Between a gripper's planetary reducer and its jaw head sits a part that holds the drive and keeps its shaft in line with a bearing in the head. The two faces are 7.5 mm apart. On the reducer's side there is a boss 12 across and 2 high, with four M2.5 threads on the axes at radius 11. On the head's side a ball bearing 19 across stands out 1.5, and its inner ring turns. The head has M3 threads at (±17.5, ±9.5) and a 2.53 mm hole, 4 deep, at (-17.5, 0) to set the angle. Everything must pass an opening of 44 x 36 with corners of radius 8.5. It carries 1.49 N m at peak, inside a closed body, and 800 are wanted each year.

Alignment is the whole job: the reducer's shaft also runs in the head's bearing, so an offset would load both. The bearing's seat and the boss's bore are therefore milled in one holding.

The plate is 42 x 30 with corners of 7, which leaves 1 at each end of the opening. It is 6061-T6 and stays bare, since it is enclosed and nothing slides on it.

The seat is 1.5 deep and takes the bearing's outer ring. A relief 15 across and 0.5 deeper keeps the turning inner ring free. The reducer's screws lie partly under the bearing, so their counterbores go 4.5 down. The heads then end 0.5 below the ring, with 3 of metal under them.

Four M3 clearance holes and a pressed 2.5 dowel join it to the head. The bearing centres it, and the dowel only sets the angle.

CAD program (CadQuery, mm):

```python
"""Drive adapter."""

import cadquery as cq

SEAM = 0.3
LEAD_IN = 0.4
MOUTH = 0.2
CLEARANCE = {2: 2.2, 2.5: 2.9, 3: 3.4}
DRILL_PAST, REAM_STOCK = 1, 0.2  # a pilot hole runs past its thread or reamed length, and is under the reamer's size
DOWEL_IN = 4.5
DOWEL_PRESS = 2.48
SLOT_Y = 9.5
PINION_BEARING = (10, 19, 5)  # 6800: bore, outside, width; 840 N static, against 440 N when one jaw takes the peak torque alone
BEARING_IN = 3.5
ADAPTER = (42, 30)
ADAPTER_R = 7
ADAPTER_T = 7.5
ADAPTER_SCREWS, ADAPTER_DOWEL = [(i * 17.5, j * SLOT_Y) for i in (-1, 1) for j in (-1, 1)], (-17.5, 0)
REDUCER_CBORE = (5, 4.5)
BEARING_OUT, RING_RELIEF = PINION_BEARING[2] - BEARING_IN, (15, 0.5)  # the relief clears the bearing's inner ring
BOSS_D = 12
BOLT_R = 11
REDUCER_SCREWS = [(BOLT_R, 0), (0, BOLT_R), (-BOLT_R, 0), (0, -BOLT_R)]


adapter = (
    cq.Workplane("XY")
    .box(*ADAPTER, ADAPTER_T, centered=(True, True, False))
    .edges("|Z").fillet(ADAPTER_R)
    .faces("<Z").edges().chamfer(SEAM)
)

# H7, for the reducer's boss
adapter = (
    adapter.faces(">Z").workplane().hole(BOSS_D)
    .faces("<Z").edges(cq.selectors.RadiusNthSelector(0)).chamfer(LEAD_IN)
)

# H7
adapter = (
    adapter.faces(">Z").workplane().hole(PINION_BEARING[1], BEARING_OUT)
    .faces(">Z").edges(cq.selectors.RadiusNthSelector(-1)).chamfer(SEAM)
)

top = cq.Plane(origin=(0, 0, ADAPTER_T))
adapter = (
    adapter
    .copyWorkplane(cq.Workplane(top)).hole(RING_RELIEF[0], BEARING_OUT + RING_RELIEF[1])
    .copyWorkplane(cq.Workplane(top)).pushPoints(REDUCER_SCREWS).cboreHole(CLEARANCE[2.5], *REDUCER_CBORE)
    .copyWorkplane(cq.Workplane(top)).pushPoints(ADAPTER_SCREWS).hole(CLEARANCE[3])
    .copyWorkplane(cq.Workplane(top)).pushPoints([ADAPTER_DOWEL])
    .cskHole(DOWEL_PRESS, DOWEL_PRESS + 2 * MOUTH, 90, DOWEL_IN)
    .copyWorkplane(cq.Workplane(top)).pushPoints([ADAPTER_DOWEL])
    .hole(round(DOWEL_PRESS - REAM_STOCK, 1), DOWEL_IN + DRILL_PAST)
)

result = adapter
```
